When a 415 V breaker opens a fault, the arc must be pulled away from the contacts and cut into short pieces. Each break has a stack of nine identical plates for this, and each pole has two breaks in series. Design the plate; we need 720,000 a year.

- Pitch in the stack is 3.3 mm. Gas must escape outward between the plates.
- Two side cheeks hold them, with inner faces 22.5 mm apart. Each is 1.6 mm thick and has slots of 8.2 x 1.6 mm, from 45.9 to 54.1 mm from the rotor axis.
- The moving contact is 12 mm wide and swings through the stack on the mid-plane. Its end reaches 45.8 mm from the rotor axis, and its tip lies from 32 to 42 mm.
- The chamber's outlets begin 62 mm from the axis.
- The phase voltage peaks at 339 V.

Steel attracts an arc, because the arc's magnetic field passes more easily through iron than through air. So the plate is blanked from DC01 strip, and 5 µm of nickel keeps it from rusting.

Its two legs reach in to 36 mm and stand beside the tips, where the arc starts. The notch between them is 16.5 mm wide and clears the moving contact by 2.25 mm a side. From 48 mm it narrows to a point near 53 mm, which draws the arc outward into closed steel.

At roughly 20 V a plate, the 18 plates of a pole oppose 360 V to the peak of 339 V. That remains to be proved by test.

The plate is 1.5 mm thick, which fits the slots and leaves 1.8 mm between plates for the gas. The legs are 3 mm wide, twice the thickness, so they blank cleanly. A tab 8 mm long on each side locks it in the cheeks. The plate ends at 59 mm, short of the outlets.

CAD program (CadQuery, mm):

```python
"""Arc plate."""

import cadquery as cq

ARC_T = 1.5
ARC_TAB = (46, 54)
CHEEK_X = 11.25
CHEEK_T = 1.6

x, tab = CHEEK_X, CHEEK_X + CHEEK_T - 0.1
edge = [(48, 8.25, 2), (36, 8.25, 1), (36, x, 1), (ARC_TAB[0], x), (ARC_TAB[0], tab, 0.7), (ARC_TAB[1], tab, 0.7), (ARC_TAB[1], x), (59, x, 1)]
corners = [(53, 0, 1.5)] + edge + [(u, -y, *r) for u, y, *r in edge[::-1]]

result = cq.Workplane("XY").polyline([c[:2] for c in corners]).close().extrude(ARC_T)

# Corners are (x, y), or (x, y, radius)
for u, v, *radius in corners:
    if radius:
        corner = cq.selectors.NearestToPointSelector((u, v, ARC_T / 2))
        result = result.edges("|Z").edges(corner).fillet(radius[0])
```
